An M16 threaded rod limits the arm's lift, but its thread would saw through the plain bush in which it slides. Design a cover for it. The bush has a 20.1 mm bore and sits in a guide 30 mm high. From mid-position the rod travels 54.5 mm one way and 55.3 mm the other, and then a buffer meets the guide. The buffers are polyurethane rings, 25 mm thick with a 19.5 mm hole, one at each end, and they should grip your part. Outside them are steel washers with 16.5 mm holes, held by nuts. The part also keeps these washers at their distance. The buffers' blows go through washers and nuts into the rod. It runs dry, in dust and damp air. One per arm, 60 a year.

The part spaces, slides and carries the buffers, and a plain tube does all three. Its length is what sets the arm's travel: 54.5 + 55.3 mm of stroke, 30 mm of guide and two buffers of 25 mm make just under 190 mm. The nuts clamp the washers on its ends, so only the middle of the travel is left to set.

The tube can't take the full pull of these nuts. Its section is 87 mm², which in 304 yields at about 18 kN, and an M16 nut at its usual 200 N m pulls over 60 kN: the tube would swell, jam in the bush and lose length. So the nuts are tightened to only 25 N m, which gives about 8 kN or 90 MPa, and go on with medium thread lock, which keeps nuts this loose from turning under the blows. The note at the head of the program gives both, for the assembly drawing.

The outside is 20 mm, which leaves 0.1 mm in the bush and stretches the buffers' 19.5 mm holes enough to hold them. A 1.5 mm wall gives a 17 mm bore, which passes the M16 rod with 0.5 mm all round. It also puts the tube's whole end on the washer, whose hole is only 16.5 mm.

Stainless 304 is chosen because the surface runs dry in a polymer bush: rust would wear the bush, and plating would wear off. Bright-drawn tube already has the finish and size, so it is only sawn to length.

The part in CadQuery (millimetres):

```python
"""Stop sleeve. Bright tube, clamped between the stop nuts; it is what slides in the guide's bush.
On assembly, tighten the nuts to 25 N m, with medium thread lock: their usual 200 N m would crush the tube."""

from math import cos, hypot, radians, sin
import cadquery as cq

LIFT_RANGE = 30
Z_UPPER = 1725
STOP_X = -110
Z_GUIDE = 1440
GUIDE_H = 30
BUFFER_T = 25
STOP_SLEEVE = (20, 1.5)
STOP_UP, STOP_DOWN = (hypot(STOP_X * (1 - cos(radians(LIFT_RANGE))), Z_UPPER - Z_GUIDE + way * STOP_X * sin(radians(LIFT_RANGE))) - (Z_UPPER - Z_GUIDE) for way in (1, -1))


def round_tube(d, wall, length):
    return cq.Workplane("XY").circle(d / 2).circle(d / 2 - wall).extrude(length)


result = round_tube(*STOP_SLEEVE, STOP_DOWN - STOP_UP + GUIDE_H + 2 * BUFFER_T)
```
